The thigh cuff of a lifting exoskeleton presses on the front of the leg with up to 67 N, many times an hour. Pad it.

The cuff is a metal band 3.4 mm thick and 70 mm high, with an inside radius of 65 mm. It starts at the outer side of the thigh and curves round through 105°; the push is centred at 90°, on the front. Its free end and its upper and lower edges would press into the thigh when the wearer crouches. Left and right cuffs are mirror images, and we'd like to stock a single pad for both. It is worn over trousers and gets damp. That makes 400 pads a year.

Foam 6 mm thick takes the hardness off the band without letting the cuff wander on the leg. The pad is 94 mm high, so it stands 12 mm past the cuff's upper and lower edges.

Round the leg it covers 77°, from 38° to 115°. That takes in the front, where the push is, and runs 10° past the free end, about 11 mm, to cover that edge as well. On the part that the band backs, about 62 × 70 mm, 67 N makes roughly 15 kPa, which is mild.

The shape is a plain rectangle with 5 mm corners. It is symmetric, so the same pad turned half round fits the other cuff. A steel-rule die cuts it flat; it takes the curve when it is bonded in.

The model, in CadQuery:

```python
"""Cuff pad."""

import cadquery as cq

CUFF_R = 65
CUFF_PAD_T = 6
CUFF_PAD_H = 94
CUFF_PAD_CORNER = 5
CUFF_PAD_ANGLE = 77

inner_r = CUFF_R - CUFF_PAD_T

result = (
    cq.Workplane("YZ")
    .moveTo(0, CUFF_PAD_T / 2)
    .rect(CUFF_PAD_H, CUFF_PAD_T)
    .revolve(CUFF_PAD_ANGLE, (0, -inner_r, 0), (1, -inner_r, 0))
    .edges("%LINE and (not |Y)")
    .fillet(CUFF_PAD_CORNER)
)
```
